Resin enters a pump through a block on its side and an elbow that takes the hose. This short pipe joins the two and carries the elbow. The datum is the block's outer face.
- The elbow's face stands 14 mm away, parallel to it.
- Each face has the same stepped socket: 11 mm bore for 5.5, then a 45° cone that leads the O-ring into a 10.1 bore, to 8.7 deep, with a 6 mm passage behind.
- Each socket has an M3 x 5 set screw from below, 3 mm in from the face. Its outer end must lie no more than 9.5 from the pipe's axis.
- Seal each end with an O-ring of 8.5 bore and 1 cord.
- Feed pressure is 6 bar, which pushes the joint apart with 48 N. Hose tugs must not turn the elbow or pull it off.
- Fitters take it apart for cleaning.
- 800 a year; resin and solvent inside.

A plug-in pipe comes apart quickly, but then something must hold it in line and in place. Journals do the first and set screws the second.

It is turned from stainless 316, which stands resin and solvent, with a 6 mm bore to match the passages. The middle is 13 across and 14 long, and its shoulders set the distance between the faces.

At each end a 10.96 journal, 5.4 long, takes the hose's side load. Beyond it a 10.06 nose carries the O-ring in an 8.5 groove; the 10.1 bore leaves 0.8 for a 1 mm cord, a fifth of squeeze. The tip, 8.6 from the shoulder, stays 0.1 off the socket's floor.

Each journal has a flat-bottomed seat, 3.2 across, with its floor 4.5 from the axis, so a 5 mm screw ends at 9.5. In that pocket the screw stops both pull and twist: 48 N on 3 x 1 mm is 16 MPa. Both seats are milled in one holding, so the elbow stands upright.

The part in build123d (millimetres):

```python
"""Inlet pipe, stood on end: the block's outer face is at z = 0, the elbow's at z = 14, and +x points down in use."""

import math
from typing import NamedTuple
from build123d import *

LEFT = (-1, 0, 0)


class Cut(NamedTuple):
    """One step of a hole: a drill, flat (bottomed), ream, tap, sink or lead (a sink down a bore), to a depth under its mouth."""
    kind: str
    at: tuple
    along: tuple
    d: float
    depth: float
    pitch: float = 0


SLIP = 0.04
END_PLAY = 0.1
DRILL_POINT = 140
PORT_RING = (8.5, 1)
GLAND_DEPTH, GLAND_WIDTH = 0.8, 1.4  # shares of the cord
SEAT_D = 3.2
PIPE_D = 13
PIPE_L = 14
FEED_BORE = 6
JOURNAL_D, JOURNAL_L, PIPE_RING_Z, PIPE_END = 11, 5.5, 7.1, 8.6  # the pipe plugs into block and elbow
PIPE_SEAT_Z = 3
PIPE_SEAT_R = 4.5


def chamfered(corners):
    """The points (radius, z) of a half section whose corners are (diameter, z) or (diameter, z, chamfer)."""
    ring, points = [Vector(c[0] / 2, c[1]) for c in corners], []
    for k, corner in enumerate(corners):
        here, neighbours = ring[k], (ring[k - 1], ring[(k + 1) % len(ring)])
        points += [here + (other - here).normalized() * corner[2] for other in neighbours] if len(corner) > 2 else [here]
    return [(round(p.X, 4), round(p.Y, 4)) for p in points]


def half_section(corners):
    with BuildSketch(Plane.XZ, mode=Mode.PRIVATE) as half:
        Polygon(*chamfered(corners), align=None)
    return half.sketch


def ring_groove(d, ring, z):
    """The corners of an O-ring's groove in a diameter d, with its middle at z."""
    half = GLAND_WIDTH * ring[1] / 2
    return [(d, z - half), (ring[0], z - half), (ring[0], z + half), (d, z + half)]


def flat_bottomed(at, along, d, depth):
    return [Cut("flat", at, along, d, depth)]


def gland_bore(ring):
    return round(ring[0] + 2 * GLAND_DEPTH * ring[1], 2)


def cut_holes(cuts):
    """Takes holes out of the part that is being built."""
    tools = []
    for cut in cuts:
        point = cut.d / 2 / math.tan(math.radians(DRILL_POINT / 2)) if cut.kind == "drill" else 0
        floor = [(0, cut.depth)] if cut.kind in ("sink", "lead") else [(cut.d, cut.depth), (0, cut.depth + point)]
        with BuildPart(mode=Mode.PRIVATE) as tool:
            revolve(half_section([(0, 0), (cut.d, 0), *floor]), Axis.Z)
        tools.append(Plane(cut.at, z_dir=cut.along).location * tool.part)
    for tool in tools:
        add(tool, mode=Mode.SUBTRACT)


def pipe_end(z, way):
    """The corners of the pipe's journal and nose, from the shoulder at z to the tip."""
    journal, nose, step = JOURNAL_D - SLIP, gland_bore(PORT_RING) - SLIP, z + way * (JOURNAL_L - END_PLAY)
    return [(journal, z), (journal, step, 0.3), (nose, step), *ring_groove(nose, PORT_RING, z + way * PIPE_RING_Z)[::way], (nose, z + way * PIPE_END, 0.3)]


PIPE_SECTION = [*pipe_end(0, -1)[::-1], (PIPE_D, 0, 0.3), (PIPE_D, PIPE_L, 0.3), *pipe_end(PIPE_L, 1), (FEED_BORE, PIPE_L + PIPE_END), (FEED_BORE, -PIPE_END)]
PIPE_SEATS = [(JOURNAL_D / 2, 0, z) for z in (-PIPE_SEAT_Z, PIPE_L + PIPE_SEAT_Z)]
PIPE_HOLES = [c for at in PIPE_SEATS for c in flat_bottomed(at, LEFT, SEAT_D, JOURNAL_D / 2 - PIPE_SEAT_R)]
corners = PIPE_SECTION
holes = PIPE_HOLES

with BuildPart() as piece:
    revolve(half_section(corners), Axis.Z)
    cut_holes(holes)

result = piece.part
```
